Lid for a two-compartment water tank, clean in front and waste behind, in the dock of a cleaning robot. Coordinates in mm from the middle of the dock's front edge on the floor, y back, z up.

- Tank rim: x 21 to 194, y 14 to 266, corners R22, top at z 342.6.
- Hinge axis along x at y 261.5, z 345. The tank's lugs span x 63 to 79 and 136 to 152; 2 mm pins stand out 7 mm from their outer sides.
- The carrying handle's pivot blocks rise through the lid's plane to z 346.5, at y 129.4 to 136.6, and reach 7 inward from both sides of the rim.
- Magnets 5 x 2 lie flush in the rim at (75, 19.8) and (140, 19.8) to hold the lid shut.
- A 4 mm foam seal round the waste side must be squeezed by over 1 mm.
- Clean water is pumped out with the lid shut.
- Opened by hand at the front, to 138 degrees; splashed with dirty water.
- Quantity: 60,000 a year.

Light loads, water and a visible face point to moulded ABS. The lid is a shallow tray turned over: a 2 mm skin with an edge 4.4 mm deep. For a plate of 173 x 245 mm that is not stiff enough by itself, as the seal shows, so a rib stiffens the waste side.

The edge sits 0.2 mm over the rim, and the skin's underside 2.6 mm over it, so the 4 mm foam is squeezed by 1.4 mm where the lid stays flat. Four posts hold magnets: two opposite those at the front of the tank's rim, and two at the sides.

With the edge and the front magnets alone, the lid would miss the squeeze of over 1 mm at its middle. Hinge and front magnets are 242 mm apart; with I = 170 mm4 and E = 2300 MPa the middle would give 1 mm for every 1.3 N. Even soft foam, pressing with 3 kPa, pushes there with 0.5 N on the wall between the two waters, whose top is 1.2 mm wide. On the rim at both sides, 3.8 mm wide and 110 mm long, it pushes with 2.5 N, which counts for 1.7 N at the middle; the weight of 0.9 N takes off 0.6 N. The 1.6 N that remain would bow the lid by 1.2 mm, but the foam eases as the lid rises. It would stop at about 0.6 mm, with about 0.8 mm of squeeze left.

So a rib 8 mm deep runs all round the inside of the foam (x 38 to 177, y 146 to 248, corners R12), 4 mm off the tank's walls, and the side magnets hold the lid down at y 120. The rib is 1 mm thick at its free edge and 1.2 mm at the skin, 60% of the skin's 2 mm, to keep sink marks off the visible face. It raises I to 650 mm4 along its length, and halfway between hinge and side magnets, 142 mm apart, the lid gives 1 mm for about 20 N. The same foam, with its push on the rear rim, counts for 2.4 N there and lifts the lid by 0.12 mm; the play on the hinge pins adds 0.05 mm. About 1.2 mm of squeeze is left.

The tank's designer is asked for two more magnets 5 x 2, flush in the rim at (26.8, 120) and (188.2, 120). Each bears about 1 N and holds about 3 N across the gap of 0.2 mm. The seal's designer is asked for foam that presses with at most 5 kPa at this squeeze, which still leaves 1.1 mm.

Knuckles 6 mm wide stand outside the tank's lugs with 0.3 mm of side play. They turn on the pins in 2.2 mm bores, which slides form from both sides. The parting line steps up to the hinge axis there.

Notches 7.6 mm deep and 8.8 mm long clear the handle's blocks. At the front a 40 mm flap hangs over the rim for a fingertip. A 2 mm hole over the clean water lets air in as the pump draws.

The model, in build123d:

```python
"""Tank lid."""

from math import hypot, radians, tan
from build123d import *

SHELL_TOP = 338
TANK_RIM = (21, 194, 14, 266)
TANK_HINGE = (261.5, SHELL_TOP + 7)
TANK_LUG_X = (71, 144)
TANK_CATCHES = [(x, 19.8) for x in (75, 140)] + [(x, 120) for x in (26.8, 188.2)]  # at the front and at the sides
HANDLE_AT = (133, SHELL_TOP + 4.9)
BOSS_D = 6.6
SIDEWAYS = Plane.YZ.location  # a sketch in (y, z), extruded along x


def outline(*corners):
    """A face through corners (x, y) or (x, y, radius)."""
    face = Face(Wire.make_polygon([c[:2] for c in corners]))
    for c in corners:
        if len(c) > 2 and c[2]:
            face = face.fillet_2d(c[2], [min(face.vertices(), key=lambda v: hypot(v.X - c[0], v.Y - c[1]))])
    return face if face.normal_at().Z > 0 else -face


def rect(x0, x1, y0, y1, r=0, grow=0):
    (x0, x1), (y0, y1), r = sorted((x0, x1)), sorted((y0, y1)), r and r + grow
    return outline((x0 - grow, y0 - grow, r), (x1 + grow, y0 - grow, r), (x1 + grow, y1 + grow, r), (x0 - grow, y1 + grow, r))


def disc(d, x=0, y=0):
    return Face(Wire.make_circle(d / 2, Plane((x, y, 0))))


def pad(sketch, z0, z1, draft=1.0):
    """The sketch at z0, extruded to z1 and narrowing by draft on the way; a negative draft widens it."""
    solids = []
    for face in sketch.faces():
        solid = Solid.extrude(Pos(0, 0, z0) * face, (0, 0, z1 - z0))
        sides = [f for f in solid.faces() if abs(f.normal_at().Z) < 0.5]
        solids.append(solid.draft(sides, Plane((0, 0, z0), z_dir=(0, 0, z1 - z0)), draft) if draft else solid)
    return solids[0] if len(solids) == 1 else Compound(solids)


def block(x0, x1, y0, y1, z0, z1, r=0, draft=0):
    return pad(rect(x0, x1, y0, y1, r), z0, z1, draft)


def peg(d, z0, z1, x=0, y=0, draft=0):
    """A round of diameter d at z0 that runs to z1, narrowing by draft."""
    base, high = Plane((x, y, z0), (1, 0, 0), (0, 0, z1 - z0)), abs(z1 - z0)
    return Solid.make_cone(d / 2, d / 2 - high * tan(radians(draft)), high, base) if draft else Solid.make_cylinder(d / 2, high, base)


def pin_x(d, x0, x1, y, z, draft=0):
    return SIDEWAYS * peg(d, x0, x1, y, z, draft)


def across_x(sketch, x0, x1, draft=0):
    return SIDEWAYS * pad(sketch, x0, x1, draft)


def rounded(solid, radius, end=-1):
    """The solid with the rim of its top (or, with end 0, its bottom) face rounded."""
    solid = solid.solid()
    return solid.fillet(radius, solid.faces().sort_by(Axis.Z)[end].outer_wire().edges())


def join(*solids):
    add([s for shape in solids for s in shape.solids()])


def cut(*solids):
    add([s for shape in solids for s in shape.solids()], mode=Mode.SUBTRACT)


def holes(d, places, z0, z1, draft=0):
    return [peg(d, z0, z1, x, y, draft) for x, y, *_ in places]


def posts(places, top, root, d=BOSS_D):
    return holes(d, places, top, root, -0.6)


def tank_lid_ports():
    left, right = TANK_LUG_X
    return {"-X": [pin_x(2.2, left - 7, -20, *TANK_HINGE)], "+X": [pin_x(2.2, right + 7, 240, *TANK_HINGE)]}


(x0, x1, y0, _), (hinge_y, hinge_z), (handle_y, _), mid = TANK_RIM, TANK_HINGE, HANDLE_AT, sum(TANK_RIM[:2]) / 2
low, top, plan = hinge_z - 2.2, hinge_z + 2.2, lambda grow: rect(x0, x1, y0, hinge_y - 3, 22, grow)
knuckle = rect(hinge_y - 5, hinge_y, low, top - 0.01) + disc(4.38, hinge_y, hinge_z)
rib = lambda grow: rect(38, 177, 146, 248, 12, grow)  # inside the foam, and clear of the tank's walls
with BuildPart() as lid:
    join(rounded(pad(plan(0), low, top, 2), 1.2), block(mid - 20, mid + 20, y0 - 2, y0 + 2, low, top - 0.4, 1, 2), block(mid - 20, mid + 20, y0 - 2, y0 - 0.2, low, SHELL_TOP + 1.4, 0.8, 1), *[across_x(knuckle, x + s * 8.3, x + s * 14.3) for x, s in zip(TANK_LUG_X, (-1, 1))])
    cut(pad(plan(-2.2) - rect(0, x0 + 9.5, handle_y - 6.4, handle_y + 6.4) - rect(x1 - 9.5, 220, handle_y - 6.4, handle_y + 6.4), low, top - 2), peg(2, low, top, 48, 116),  # the hole vents the clean water
        *[block(x - s, x + s * 7.6, handle_y - 4.4, handle_y + 4.4, low, top, draft=-1) for x, s in ((x0, 1), (x1, -1))], *[p for ports in tank_lid_ports().values() for p in ports])
    join(*posts(TANK_CATCHES, low, top - 1, 7.6), pad(rib(0) - rib(-1), top - 10, top - 1, -0.7))  # the rib keeps the lid flat on the foam
    cut(*holes(5.1, TANK_CATCHES, low, low + 2))

result = lid.part
```
